- Purpose: a lengthwise web in a positioner's tilt box, which also holds one side of a tilt cylinder's pin.
- Datum: tilt axis; y rearward, z up.
- Pin: at (-440, -215), in a 140 mm sleeve. Load up to 242 kN per web pushing, and 181 kN pulling.
- Box: top plate's underside z = 148; front plate y = -670; rear plate y = 850, its lower edge z = -2.
- Two 20 mm cross plates at y = ±200, z = -2 to 148, pass through; they are notched from below up to z = 74.5.
- With the table level, the cylinder runs from its pin to (1,860, -35). Its 200 mm barrel begins 1,210 mm from that rear point and overlaps the web sideways.
- Three M16 screws on a 64 mm circle round the tilt axis must be reached straight through the web; heads 24 mm.
- Sheet covers close the box at z = -250, with M8 screws at y = -220, -60, 20, 260 and 500.
- Quantity: 24 a year.

Web and cylinder lug are one plate, so the pin force enters the box without a joint at the lug's root. I choose 40 mm S355, plasma-cut. The sleeve touches the plate only at short lands, so a ring weld on each face carries the load: with a 6 mm throat, 242,000 / (2 x 3.14 x 140 x 6) = 46 MPa on average. The lug reaches down to z = -353, leaving 67 mm of plate below the sleeve's hole.

The lower edge lies at z = -250 to meet the covers. It rises to z = -2 between y = 540 and 640, because the barrel begins just behind.

Two slots from the top, 23 mm wide and 76.5 deep, halve the web into the cross plates. They leave room for weld at the root. The sleeve's hole has a 1.5 mm root gap and four lands to centre it.

A 120 mm hole on the tilt axis passes a driver to all three screws, whose heads reach a radius of 44 mm. Five M8 holes are tapped into the lower edge.

CAD program (build123d, mm):

```python
"""Inner box web, drawn flat: x is the brief's y, y is its z, and the thickness runs along z. The origin is on the tilt axis."""

from math import degrees
from build123d import *

SIDES = (-1, 1)
GAP = 0.1
FIT_UP, LANDS, LAND_W = 1.5, 4, 20  # root gap where a torch-cut edge is boxed in; a hole keeps short lands, which are dressed to fit
PITCH = {3: 0.5, 4: 0.7, 5: 0.8, 6: 1, 8: 1.25, 10: 1.5, 12: 1.75, 16: 2, 20: 2.5}
ACCESS_D = 120  # passes a driver to the three screws round the tilt axis
TILT_LUG = (-440, -215)
CLEVIS_T = 40
CLEVIS_EYE_D = 140
BOX_TOP = 173
BOX_BOTTOM = -250
BOX_T = 25
BOX_FRONT, BOX_LIP, BOX_WALL = -702, 12, 20
BOX_REAR, BOX_REAR_LOW, BOX_HEEL = 870, -2, 540
BOX_UNDER = BOX_TOP - BOX_T
BOX_FACE = BOX_FRONT + BOX_LIP + BOX_WALL  # inside of the front plate
LUG_BOTTOM, LUG_R, LUG_HEEL = -353, 110, (-385, -265)
BOX_CROSS_Y = 200
COVER_SCREW_Y = (20, 260, 500)
CABLE_PLATE_SCREW_Y = (-220, -60)


def outline(*points):
    """A polygon; a third number rounds that corner."""
    with BuildSketch() as sketch:
        Polygon(*[p[:2] for p in points], align=None)
        for p in points:
            if len(p) > 2:
                fillet(sketch.vertices().sort_by_distance((*p[:2], 0))[0], p[2])
    return sketch.sketch


def ring(inner_r, outer_r, arc=360):
    """A ring, or a sector of one that is centred on +x."""
    with BuildSketch() as sketch:
        if arc == 360:
            Circle(outer_r)
            Circle(inner_r, mode=Mode.SUBTRACT)
        else:
            with BuildLine():
                outer = CenterArc((0, 0), outer_r, -arc / 2, arc)
                inner = CenterArc((0, 0), inner_r, -arc / 2, arc)
                Line(inner @ 0, outer @ 0)
                Line(inner @ 1, outer @ 1)
            make_face()
    return sketch.sketch


def holes(points, d):
    """Through holes along z."""
    with Locations(*points):
        Hole(d / 2)


def weld_hole(at, d, thickness):
    """Torch-cut for a boss, eye or ring of that diameter: a root gap all round, but for the lands that centre it."""
    holes([at], d + 2 * GAP)
    with BuildSketch() as gaps:
        with Locations(at), PolarLocations(0, LANDS, 180 / LANDS):
            add(ring(d / 2 - FIT_UP, d / 2 + FIT_UP, 360 / LANDS - degrees(2 * LAND_W / d)))
    extrude(gaps.sketch, thickness, mode=Mode.SUBTRACT)


def tapped(face, points, d, depth):
    """Blind tapped holes in a face; the tap drill goes three pitches deeper."""
    with Locations(face), Locations(*points):
        Cylinder(d / 2, depth, align=HANGS, mode=Mode.SUBTRACT)
        Cylinder((d - PITCH[d]) / 2, depth + 3 * PITCH[d], align=HANGS, mode=Mode.SUBTRACT)


STANDS, HANGS = (Align.CENTER, Align.CENTER, Align.MIN), (Align.CENTER, Align.CENTER, Align.MAX)
BOX_BACK = BOX_REAR - BOX_WALL  # inside of the rear plate
LAP_Z, LAP_RELIEF = (BOX_UNDER + BOX_REAR_LOW) / 2, FIT_UP  # webs and cross plates halve into each other, against the inner side of each slot


def box_web():
    """Runs the length of the box, and drops below it as a lug for a tilt cylinder."""
    with BuildPart() as part:
        extrude(outline((BOX_FACE, BOX_UNDER), (BOX_FACE, LUG_BOTTOM, LUG_R), (LUG_HEEL[0], LUG_BOTTOM, LUG_R / 2), (LUG_HEEL[1], BOX_BOTTOM), (BOX_HEEL, BOX_BOTTOM),
                        (BOX_HEEL + 100, BOX_REAR_LOW, 40), (BOX_BACK, BOX_REAR_LOW), (BOX_BACK, BOX_UNDER)), CLEVIS_T)
        with Locations(*[(s * (BOX_CROSS_Y + FIT_UP), BOX_UNDER) for s in SIDES]):
            Box(BOX_WALL + 2 * FIT_UP, 2 * (BOX_UNDER - LAP_Z + LAP_RELIEF), CLEVIS_T, align=STANDS, mode=Mode.SUBTRACT)
        weld_hole(TILT_LUG, CLEVIS_EYE_D, CLEVIS_T)
    return part.part


COVER_THREAD = 16

with BuildPart() as part:
    add(box_web())
    holes([(0, 0)], ACCESS_D)
    tapped(Plane((0, BOX_BOTTOM, CLEVIS_T / 2), (1, 0, 0), (0, -1, 0)), [(y, 0) for y in CABLE_PLATE_SCREW_Y + COVER_SCREW_Y], 8, COVER_THREAD)

result = part.part
```
